Behind the plastic front cover of a benchtop centrifuge, a wall closes the machine and carries the cover, about 2 kg with its control panel. Datum, in mm: x from the casing's left side, z from the bench, depth forward from the casing's front.

- M4 threads in machine, depth 0: x 140/385/630, z 36 and 347.
- Room inside the cover: x 4 to 766, z 21 to 360, its lower corners rounded to 23 mm.
- Cover studs, neck 7 x 2.2, head 12, rest at x 38.2 and 731.8, z 110 and 290. The cover goes on 10 mm further right and slides left.
- The cover's underside rises forward at 28.9°, its inner face starting at z 20.5. M4 screws enter from below at x 220 and 550, 28 mm up this slope.
- Hands must go in at (105,285) and (445,285) to reach the lock's plugs, and at (326,95) to reach those on the supply board.
- Through it pass a cable in a 44 mm grommet at (272,170) and a 4 mm hex key at (505,284).
- 1,200 a year.

One flat sheet can do all of this, with two small tabs folded from its lower edge. I use 2 mm galvanised steel, laser cut and bent. It is hidden by the cover, so the zinc is finish enough.

The cover hangs in four keyholes. Each has a 13 mm entry for the 12 mm head and, 10 mm to its left, the end of a 7.4 mm slot for the neck. The stud's neck is 2.2 mm long, so a 2 mm wall leaves 0.2 mm to slide.

Sliding the cover back would free it, so two screws block that. Their tabs are 30 mm wide and stand at 28.9°, flat against the cover's sloping underside. Clinch nuts in them take the M4 screws, because 2 mm of sheet holds fewer than three turns.

Three openings of 84 x 90 mm let fingers reach the plugs with the wall already in place. Their corners are rounded to 12 mm. The hex key gets a 10 mm hole. Six 4.5 mm holes fix the wall to the machine.

The model, in OpenSCAD:

```openscad
// Front wall. x and z are the brief's; y = 0 is the casing's front, and forward is -y.
// APRON is the cover's side outline as [y, z].

$fn = 96;

WIDTH = 770;
DECK = 367;
WALL_T = 2;
SHELL_T = 3;
CLINCH_HOLE = 5.4;
WALL_SCREW_X = [140, WIDTH / 2, WIDTH - 140];
FRONT_SCREWS = [for (x = WALL_SCREW_X) [x, 36]];
FRONT_NUTS = [for (x = WALL_SCREW_X) [x, DECK - 20]];
WALL_IN = 16;
WALL_Z = 28;
WALL_TOP = 356;
WALL_CORNER = 30;
HAND_HOLES = [[105, 285], [445, 285], [326, 95]];  // at the lock's plugs and the supply board
HAND_HOLE = [84, 90];
APRON = [[40, -5], [-57, 48.5], [-57, 300], [40, 300]];
COVER_BRACKET_X = 4.2;
COVER_BRACKET_Z = [110, 290];
COVER_STUD_IN = 34;
COVER_STUD_D = 7;
COVER_STUD_HEAD = 12;
COVER_SHIFT = 10;
CHIN = atan2(APRON[1].y - APRON[0].y, APRON[0].x - APRON[1].x);  // slope of the cover's underside
CHIN_Z = APRON[0].y + APRON[0].x * tan(CHIN) + SHELL_T / cos(CHIN);
CHIN_TABS = [220, WIDTH - 220];
CHIN_TAB = [40, 30];
CHIN_SCREW_OUT = 28;
CRANK_AT = [505, 284];
GROMMET_AT = [272, 170];
GROMMET_D = 44;
COVER_FIXINGS = [
    for (x = [COVER_BRACKET_X + COVER_STUD_IN, WIDTH - COVER_BRACKET_X - COVER_STUD_IN], z = COVER_BRACKET_Z) [x, z]
];
eps = 0.01;

function polar(r, angle) = [r * cos(angle), r * sin(angle)];

module holes(d, spots) {
    for (p = spots) translate(p) circle(d = d);
}

module rounded_rectangle(size, r) {
    offset(r = r) square([size.x - 2 * r, size.y - 2 * r], center = true);
}

// Keyhole for a cover stud: the head enters at the wide end.
module keyhole() {
    hull() {
        circle(d = COVER_STUD_D + 0.4);
        translate([COVER_SHIFT, 0]) circle(d = COVER_STUD_D + 0.4);
    }
    translate([COVER_SHIFT, 0]) circle(r = COVER_STUD_HEAD / 2 + 0.5);
}

// A bent edge of inside radius t, rising along z and reaching out to -y;
// the origin is the middle of its outer corner line.
module flange(height, length, t, reach, lean = 0) {
    tip = polar(height, 90 - lean);
    back = tip + polar(t, -lean);
    bend = [2 * t * tan(45 + lean / 2), 2 * t];
    sweep = 90 + lean;
    steps = 32;
    rotate([0, -90, 180])
        linear_extrude(length, center = true)
            polygon(concat(
                [[reach, 0]],
                [for (i = [0 : steps]) bend + polar(2 * t, 270 - sweep * i / steps)],
                [tip, back],
                [for (i = [steps : -1 : 0]) bend + polar(t, 270 - sweep * i / steps)],
                [[reach, t]]
            ));
}

module wall_outline() {
    polygon([
        [WALL_IN, WALL_TOP],
        [WALL_IN, WALL_Z + WALL_CORNER],
        [WALL_IN + WALL_CORNER, WALL_Z],
        [WIDTH - WALL_IN - WALL_CORNER, WALL_Z],
        [WIDTH - WALL_IN, WALL_Z + WALL_CORNER],
        [WIDTH - WALL_IN, WALL_TOP]
    ]);
}

module panel() {
    rotate([90, 0, 0])
        linear_extrude(WALL_T)
            difference() {
                wall_outline();
                for (p = HAND_HOLES) translate(p) rounded_rectangle(HAND_HOLE, 12);
                for (p = COVER_FIXINGS) translate(p) keyhole();
                holes(4.5, concat(FRONT_SCREWS, FRONT_NUTS));
                holes(GROMMET_D, [GROMMET_AT]);
                holes(10, [CRANK_AT]);
            }
}

module chin_tab() {
    difference() {
        flange(CHIN_TAB[0], CHIN_TAB[1], WALL_T, reach = 12, lean = CHIN);
        rotate([-CHIN, 0, 0])
            translate([0, -CHIN_SCREW_OUT, -eps])
                cylinder(d = CLINCH_HOLE, h = WALL_T + 2 * eps);
    }
}

union() {
    panel();
    for (x = CHIN_TABS) translate([x, 0, CHIN_Z]) chin_tab();
}
```
